Two 608 ball bearings share a ground shaft of 8.005 mm diameter in a small encoder. Something has to hold their inner rings 7 mm apart, face to face, and turn with them at up to 5,000 rpm.

The inner rings are 12.5 mm outside, and their bores have 0.3 mm edge chamfers. The shields and outer rings, which stand still, begin at 12.7 mm. The part must slide on by hand after the first bearing. When the second bearing is pressed up against it, the press stops at 500 N; in service it sees no more than 40 N. It runs dry and indoors, from 0 to 60 °C. Quantity: 4,000 a year.

A plain ring does this, turned from 6061-T6 bar. The length is the 7 mm gap, and the two faces must be square, because any tilt would cock the inner rings. So the ring is parted off and then faced to length.

The bore is 8.1 mm, about 0.1 mm over the shaft, and slides on by hand. The outside is 11 mm, which stays within the inner rings' 12.5 mm and clears the standing shields by 0.85 mm all round.

The rings' chamfers leave a contact face from 8.6 to 11 mm, or 37 mm². The press force gives 500 / 37 = 14 MPa there, far below what the aluminium bears, so steel would add only weight.

The model, in build123d:

```python
"""Spacer."""

from build123d import *

BEARING_W = 7
BEARING_SPAN = 14  # centre to centre
SPACER_BORE, SPACER_L = 8.1, BEARING_SPAN - BEARING_W  # between the inner rings
COLLAR_D = 11
UP = (Align.CENTER, Align.CENTER, Align.MIN)
d = COLLAR_D
bore = SPACER_BORE
length = SPACER_L

with BuildPart() as ring:
    Cylinder(d / 2, length, align=UP)
    Hole(bore / 2)

result = ring.part
```
